This part joins a plug-in drone leg to the side of the body. Measure z from the ground, y outboard from the aircraft's centreline and x aft from the leg's, as on the right leg; the left one takes the same part, turned half round.

The body's wall is at y = 64 at z = 267, and leans in to 63.8 at its foot, z = 258, and to 63.6 at its top, z = 288. It has 3.4 mm holes at x = ±22, z = 263.5 and 278. Tie rods behind the lower pair cross to the other side.

The leg is a 19.95 mm carbon fibre tube. Its axis starts at y = 192, z = 13 and leans 25° inboard; the tube ends 268 mm up it. A hand-turned ring meets your mouth at 233 mm and reaches 9 mm above it. It slides over a 25.2 mm nose and hooks behind fore and aft lugs 28.4 mm across and 3.5 mm high. Its 3 mm detent ball sits 5.5 mm above the mouth, 135° from aft toward outboard. Two 4 mm dogs enter the mouth crosswise, 2.5 mm deep.

A landing pushes the skid up with 132 N. A battery slides past above z = 290. Outdoor use; 40,000 a year.

The 132 N acts 128 mm outboard of the wall, which makes 17 N·m. That moment presses the flange's top edge inward and pulls its lower bolts outward. Over about 21 mm it comes to 800 N, or 400 N for each tie rod.

I die-cast the socket in A380 with the strut's axis upright in the die, then ream and drill it. Paint protects the outside. The bore must be masked, since paint would fill its 0.05 mm gap, and it stays bare against the carbon tube, which corrodes aluminium in the wet. It must therefore be kept greased.

The bore is reamed to 20 mm, 0.05 mm over the tube, and holds 35 mm of it. The tube then carries its bending as a pair of side forces and rocks only about 0.4 mm either way at the skid. Round it stands a 29 mm barrel with a domed end, which stays below the battery. A fairing blends it into a 58 mm wide flange, 3.5 to 3.7 mm thick at the bolts.

The bayonet lugs are cast on, with tapered flanks that lead the ring's lips in. A slot takes the dogs and a drilled dimple the ball. A slide hollows the barrel behind the flange, where the casting would otherwise be thick.

The part in FreeCAD (millimetres):

```python
"""Leg socket."""

import math
import FreeCAD as App
import Part
from FreeCAD import Vector

CAST_DRAFT = 1.5
FRAME_Z = 258
WAIST_Z = 267
DECK_Z = 288
SIDE_Y = 64
SKID_Y = 192
SKID_Z = 13
SPLAY = 25
LEG_D = 20
LEG_BORE = 18
STRUT, SOCKET_MOUTH, SOCKET_DOME, SOCKET_D = (13, 268), 233, 288, 29
SOCKET_CORE = 277
LEG_CLICK_Z = 5.5
LEG_CLICK_ANGLE = 135
BAYONET_D = 25.2
LUG_D = 28.4
LUG_H = 3.5
LEG_LOCK_Z = (-6, 9)
TIE_BOLTS, NUT_BOLTS = ([(x, z) for x in (-22, 22)] for z in (263.5, 278))
LEG_BOLTS, LEG_FLANGE_Y = TIE_BOLTS + NUT_BOLTS, 67.5
ALONG_X = App.Placement(Vector(0, 0, 0), App.Rotation(Vector(1, 1, 1), 120))  # sketches in (y, z) rise to +x
ALONG_Y = App.Placement(Vector(0, 0, 0), App.Rotation(Vector(1, 0, 0), 90))  # sketches in (x, z) rise to -y


def outline(x0, x1, y0, y1, z, r=0, inset=0):
    """The rectangle at height z, set in by inset, its corners rounded to r."""
    x0, x1, y0, y1 = x0 + inset, x1 - inset, y0 + inset, y1 - inset
    if not r:
        return Part.makePolygon([Vector(x0, y0, z), Vector(x1, y0, z), Vector(x1, y1, z), Vector(x0, y1, z), Vector(x0, y0, z)])
    r -= inset
    k = r * (1 - math.sqrt(0.5))
    corners = [
        (Vector(x0, y0 + r, z), Vector(x0 + k, y0 + k, z), Vector(x0 + r, y0, z)),
        (Vector(x1 - r, y0, z), Vector(x1 - k, y0 + k, z), Vector(x1, y0 + r, z)),
        (Vector(x1, y1 - r, z), Vector(x1 - k, y1 - k, z), Vector(x1 - r, y1, z)),
        (Vector(x0 + r, y1, z), Vector(x0 + k, y1 - k, z), Vector(x0, y1 - r, z)),
    ]
    edges = []
    for corner, following in zip(corners, corners[1:] + corners[:1]):
        edges.append(Part.Arc(*corner).toShape())
        edges.append(Part.makeLine(corner[2], following[0]))
    return Part.Wire(edges)


def lean(height, draft):
    return abs(height) * math.tan(math.radians(draft))


def tiers(outlines, at):
    """Ruled loft through the outlines."""
    return Part.makeLoft(outlines, True, True).transformed(at.toMatrix())


def slab(points, z0, z1, at):
    """Straight extrusion."""
    face = Part.Face(Part.makePolygon([Vector(x, y, z0) for x, y in points + points[:1]]))
    return face.extrude(Vector(0, 0, z1 - z0)).transformed(at.toMatrix())


def turned(profile, at):
    """A profile of (radius, height) revolved about z."""
    face = Part.Face(Part.makePolygon([Vector(x, 0, z) for x, z in profile + profile[:1]]))
    return face.revolve(Vector(0, 0, 0), Vector(0, 0, 1), 360).transformed(at.toMatrix())


def posts(d, z0, z1, draft, at):
    """Drafted round boss, d across at z0."""
    cone = Part.makeCone(d / 2, d / 2 - lean(z1 - z0, draft), z1 - z0, Vector(0, 0, z0))
    return cone.transformed(at.toMatrix())


def drilled(at, d, depth):
    """A drilled hole with its pointed end."""
    r = d / 2
    return turned([(0, -0.5), (r, -0.5), (r, depth), (0, depth + 0.6 * r)], at)


STRUT_PLANE = App.Placement(Vector(0, SKID_Y, SKID_Z), App.Rotation(Vector(1, 0, 0), SPLAY))
FRAME_SIDE = [(40, 230), (SIDE_Y - 0.2, 230), (SIDE_Y - 0.2, FRAME_Z), (SIDE_Y, WAIST_Z), (SIDE_Y - 0.4, DECK_Z), (SIDE_Y - 0.4, 300), (40, 300)]
LEG_CLICK = (App.Placement(Vector(0, 0, 0), App.Rotation(Vector(0, 0, 1), LEG_CLICK_ANGLE))
             * App.Placement(Vector(BAYONET_D / 2, 0, LEG_CLICK_Z), App.Rotation(Vector(0, 1, 0), -90)))  # from the socket's mouth, z inward
MOUTH_PLANE = STRUT_PLANE * App.Placement(Vector(0, 0, SOCKET_MOUTH), App.Rotation())
LEG_DIMPLE = MOUTH_PLANE * LEG_CLICK
LEG_SOCKET_HOLES = [
    *[(App.Placement(Vector(x, LEG_FLANGE_Y, z), ALONG_Y.Rotation), 3.4, 6) for x, z in LEG_BOLTS],
    (LEG_DIMPLE, 2.5, 0.8),
    (MOUTH_PLANE, LEG_D, STRUT[1] - SOCKET_MOUTH + 1)]


def make_leg_socket(cast=False):
    mouth, r, nose, across = SOCKET_MOUTH, SOCKET_D / 2, BAYONET_D / 2, STRUT_PLANE * ALONG_Y
    shoulder = mouth + LEG_LOCK_Z[1] + 0.5

    lugs = Part.makeCylinder(LUG_D / 2, LUG_H, Vector(0, 0, mouth)).transformed(STRUT_PLANE.toMatrix())
    ramp = [(nose / 2, mouth), (nose / 2, mouth + LUG_H - 0.9), (nose / 5, mouth + LUG_H)]  # the lugs lead the ring's lips in
    socket = lugs.common(slab(ramp + [(-y, z) for y, z in reversed(ramp)], -LUG_D, LUG_D, STRUT_PLANE * ALONG_X))

    body = turned([(0, mouth), (nose, mouth), (nose, shoulder), (r, shoulder + 1), (r, SOCKET_DOME), (0, SOCKET_DOME)], STRUT_PLANE)
    dome = Part.makeSphere(r, Vector(0, 0, SOCKET_DOME), Vector(0, 0, 1), 0, 90, 360).transformed(STRUT_PLANE.toMatrix())
    flange = tiers([outline(SIDE_Y - 8, LEG_FLANGE_Y + 0.23, FRAME_Z + 1, DECK_Z - 3, x, inset=inset)
                    for x, inset in ((-29, 2), (-25, 0.3), (0, 0), (25, 0.3), (29, 2))], ALONG_X)
    fairing = tiers([outline(-18.6, 18.6, FRAME_Z + 1.5, DECK_Z - 3.5, z - LEG_FLANGE_Y, 10, inset)
                     for z, inset in ((0.5, 0), (-1.5, 2.2), (-5, 3.9), (-11, 7))], ALONG_Y)
    for part in (body, dome, flange, fairing):
        socket = socket.fuse(part).removeSplitter()

    socket = socket.cut(slab(FRAME_SIDE, -40, 40, ALONG_X))
    socket = socket.cut(tiers([outline(-half, half, z0, z1, y, 3) for y, half, z0, z1 in
                               ((16, 9.8, 278.4, 297.6), (-2, 9.2, 279, 297), (-7.5, 7, 279.2, 293), (-10.5, 3.5, 279.4, 289.5))], across))
    socket = socket.cut(posts(LEG_D - 0.6, mouth, STRUT[1], 0.6, STRUT_PLANE))
    socket = socket.cut(posts(LEG_BORE, STRUT[1], SOCKET_CORE, CAST_DRAFT, STRUT_PLANE))
    slot = Part.makeBox(4.2, LUG_D, 2.7, Vector(-4.2 / 2, -LUG_D / 2, mouth))  # takes the leg's dogs
    socket = socket.cut(slot.transformed(STRUT_PLANE.toMatrix()))
    if not cast:
        for at, d, depth in LEG_SOCKET_HOLES:
            socket = socket.cut(drilled(at, d, depth))
    return socket.removeSplitter()


result = make_leg_socket()
Part.show(result)
```
